- Job: carries a free-running front wheel of a delivery robot on its steering knuckle. The axle doesn't turn.
- Distances are from the wheel's mid-plane.
- Knuckle: aluminium, with a 12 mm bore, from 32 to 58 mm inboard.
- Wheel: two 6201 bearings (12 mm bore, inner ring 18.4 mm outside) with a spacer between their inner rings. The stack runs from 20 mm inboard to 10 mm outboard.
- Both must be clamped endways, and the wheel must slide off for service.
- Load: 1,050 N upward at the mid-plane when the robot drops off a step.
- Wet roads and salt.
- 20 a year.

The 12 mm bores fix the diameter, so the material must supply the strength. The bending moment is highest at the knuckle's outboard face: 1,050 N x 32 mm = 33.6 N m, or 199 MPa on a 12 mm pin. Mild steel would be close to yield; tempered 42CrMo4 leaves a factor of more than three. The axle is turned from both ends and zinc-plated.

A collar of 18 mm diameter fills the 12 mm between knuckle and bearing. It gives both a shoulder, and touches only the inner ring.

The load always presses on the same side of the inner rings, so they needn't be tight: the seats are 11.98 mm and the wheel slides off. Both ends carry M10 threads, which pass through the 12 mm bores. Each seat stops 1.5 mm short of the face that its nut clamps, so the nut presses on the stack and not on the axle's step.

CAD program (CadQuery, mm):

```python
"""Stub axle."""

import math
import cadquery as cq

HUB_FACE = 10
FRONT_BEARINGS = (-20, 0)
SHAFT_END, SLIP_D = 25, 11.98
KINGPIN_OFFSET = 45
KNUCKLE_HALF = 13


def threaded_end(seat_d, shoulder, d, tip):
    """From a seat to the tip of its thread, with a relief at the shoulder."""
    way, relief = math.copysign(1, tip - shoulder), d / 2 - 1.1
    return [
        (seat_d / 2, shoulder - 0.4 * way),
        (seat_d / 2 - 0.4, shoulder),
        (relief, shoulder),
        (relief, shoulder + 2.5 * way),
        (d / 2, shoulder + 2.5 * way),
        (d / 2, tip - 1 * way),
        (d / 2 - 1, tip),
        (0, tip),
    ]


STUB_FACE = KNUCKLE_HALF - KINGPIN_OFFSET
STUB_AXLE = [
    *threaded_end(SLIP_D, STUB_FACE - 2 * KNUCKLE_HALF + 1.5, 10, STUB_FACE - 2 * KNUCKLE_HALF - 15)[::-1],
    (SLIP_D / 2, STUB_FACE),
    (9, STUB_FACE),
    (9, FRONT_BEARINGS[0]),
    (SLIP_D / 2, FRONT_BEARINGS[0]),
    *threaded_end(SLIP_D, HUB_FACE - 1.5, 10, SHAFT_END),
]


def make_stub_axle():
    return cq.Workplane("XZ").polyline(STUB_AXLE).close().revolve(360, (0, 0, 0), (0, 1, 0))


result = make_stub_axle()
```
